Each column of a welding positioner is a box of 10 mm steel plate, 280 x 520 mm inside and 1,384 high. A drive or bearing near its top loads it, with up to 4.7 kN m about the short side's direction in an emergency stop. This part sits level inside the box, a little below half height, and keeps the four walls square to each other. Up to four cables, 7 to 16 mm thick, must pass from below to above it. It goes in before the last wall closes the box. A year's output takes 120.

To hold four walls square, the part has to touch all of them. It is therefore a full-size diaphragm, 280 x 520 mm, that also serves as a gauge when the box is put together. S235 plate 10 thick matches the walls, so the same weld settings do for both. It is laser-cut and painted with the column. The cut leaves sharp edges round the opening for the cables, which could chafe on them, so these edges are broken by about 1 mm, above and below, before the part goes in. It needs no other work.

The cables need an opening. A window of 170 x 400 mm leaves a closed frame 55 mm wide along the long sides and 60 along the short ones. A frame resists racking through its corners, so the window's corners are rounded to 50 mm, which also keeps sharp corners away from the cables. The outer corners are rounded to 12 mm.

CAD program (CadQuery, mm):

```python
"""Column rib."""

import cadquery as cq

COLUMN_L = 300
COLUMN_W = 540
WALL = 10


def slab(width, height, z0, z1, r):
    return (
        cq.Workplane("XY", origin=(0, 0, z0))
        .rect(width, height)
        .extrude(z1 - z0)
        .edges("|Z")
        .fillet(r)
    )


rib = slab(COLUMN_L - 2 * WALL, COLUMN_W - 2 * WALL, 0, WALL, 12)
window = slab(170, 400, 0, WALL, 50)

result = rib.cut(window)
```
